This pinion takes the torque of a micro servo's motor to the first wheel. 100,000 are needed a year.

Datum: the pinion's lower face, z up.

- Motor shaft: 1 mm up to z = 1.4, then a 0.3 mm lead-in at its tip, ending at z = 1.7. The pinion must stay put on it without a key, over the tolerances of both.
- Wheel: 47 teeth, module 0.2, pressure angle 20°, profile shift -0.45, tip diameter 9.62 mm, from z = 0.1 to 0.9. Axis 5.7 mm away. The wheel carries the backlash and slides into mesh from above.
- Ratio 4.7:1.
- Stall torque 0.95 mN·m; up to 26,500 rpm, in grease.
- Mounted on the motor, the pinion must pass through a 3.02 mm hole.

The ratio sets 10 teeth. So few would be undercut at standard depth; a profile shift of +0.45 avoids that, and with the wheel's -0.45 it keeps the 5.7 mm centres. The tip diameter is 2.56 mm, which passes the 3.02 mm hole.

The load is small: 0.95 mN·m on a 1 mm pitch radius is about 1 N. That allows brass, which can be bought as drawn wire with the teeth already on it. Each pinion is chamfered, drilled and parted off, then reamed.

The bore is 0.985 mm, a press fit of 0.015 mm on the shaft. It must be reamed to ±0.005 mm, and the motor ordered with its shaft to h6, 0 to -0.006 mm. That leaves a press of 0.015 - 0.005 - 0.006 = 0.004 mm at least, and 0.020 mm at most. At 0.004 mm even soft brass grips with about 40 MPa. On π × 1 × 1.4 = 4.4 mm², with a friction of 0.1 and a radius of 0.5 mm, that holds 40 × 4.4 × 0.1 × 0.5 = 8.8 mN·m, nine times the stall torque.

Only 0.35 mm of metal is left under the tooth roots, and it stretches by 0.015 / 0.985 = 1.5%, or 0.020 / 0.980 = 2.0% at most, which ductile brass takes.

The pinion is 1.4 mm long, so it overlaps the wheel at both faces. A 0.3 mm chamfer at the top guides the wheel in.

CAD program (build123d, mm):

```python
"""Motor pinion. Ductile brass, which gives a little as it is pressed on. The lead-in is on the motor's shaft."""

import math
from typing import NamedTuple
from build123d import *

LEAD_IN = 0.3


class Gear(NamedTuple):
    module: float
    teeth: int
    shift: float
    tip_d: float
    width: float
    backlash: float = 0


PRESSURE_ANGLE, TOOTH_ROOT_R = 20, 0.25  # the radius in modules
MOTOR_PINION = Gear(0.2, 10, 0.45, 2.56, 1.4)
PINION_PRESS = 0.015
MOTOR_SHAFT_D = 1
ON_FLOOR = (Align.CENTER, Align.CENTER, Align.MIN)


def polar(radius, angle):
    return radius * math.cos(angle), radius * math.sin(angle)


def edges_at(builder, z):
    return builder.edges().filter_by(lambda e: abs(e.bounding_box().min.Z - z) < 1e-3 and abs(e.bounding_box().max.Z - z) < 1e-3)


def tooth_gaps(gear):
    """All involute gaps of a gear that has a tooth on +x."""
    alpha = math.radians(PRESSURE_ANGLE)
    pitch_r = gear.module * gear.teeth / 2
    base_r = pitch_r * math.cos(alpha)
    root_r = pitch_r - (1.25 - gear.shift) * gear.module
    outer_r = (gear.tip_d + gear.module / 5) / 2
    gap = gear.module * (math.pi / 2 - 2 * gear.shift * math.tan(alpha)) + gear.backlash

    def half_gap(r):
        roll = math.acos(min(base_r / r, 1))
        return gap / (2 * pitch_r) + (math.tan(roll) - roll) - (math.tan(alpha) - alpha)

    start_r = max(base_r, root_r)
    radii = [start_r + (outer_r - start_r) * k / 4 for k in range(5)]
    with BuildSketch() as one:
        with BuildLine():
            for side in (1, -1):
                Spline(*[polar(r, side * half_gap(r)) for r in radii])
                if root_r < base_r:
                    Line(polar(root_r, side * half_gap(root_r)), polar(base_r, side * half_gap(base_r)))
            for r in (root_r, outer_r):
                ThreePointArc(polar(r, half_gap(r)), (r, 0), polar(r, -half_gap(r)))
        make_face()
        fillet(one.vertices().group_by(Axis.X)[0], TOOTH_ROOT_R * gear.module)
    with BuildSketch() as gaps:
        with PolarLocations(0, gear.teeth, start_angle=180 / gear.teeth):
            add(one.sketch)
    return gaps.sketch


def chamfered_pinion(gear):
    """Its teeth are chamfered at the top, where the wheel slides into mesh."""
    with BuildPart() as pinion:
        Cylinder(gear.tip_d / 2, gear.width, align=ON_FLOOR)
        chamfer(edges_at(pinion, gear.width), LEAD_IN)
        extrude(tooth_gaps(gear), amount=gear.width, dir=(0, 0, 1), mode=Mode.SUBTRACT)
    return pinion.part


with BuildPart() as pinion:
    add(chamfered_pinion(MOTOR_PINION))
    Hole((MOTOR_SHAFT_D - PINION_PRESS) / 2)

result = pinion.part
```
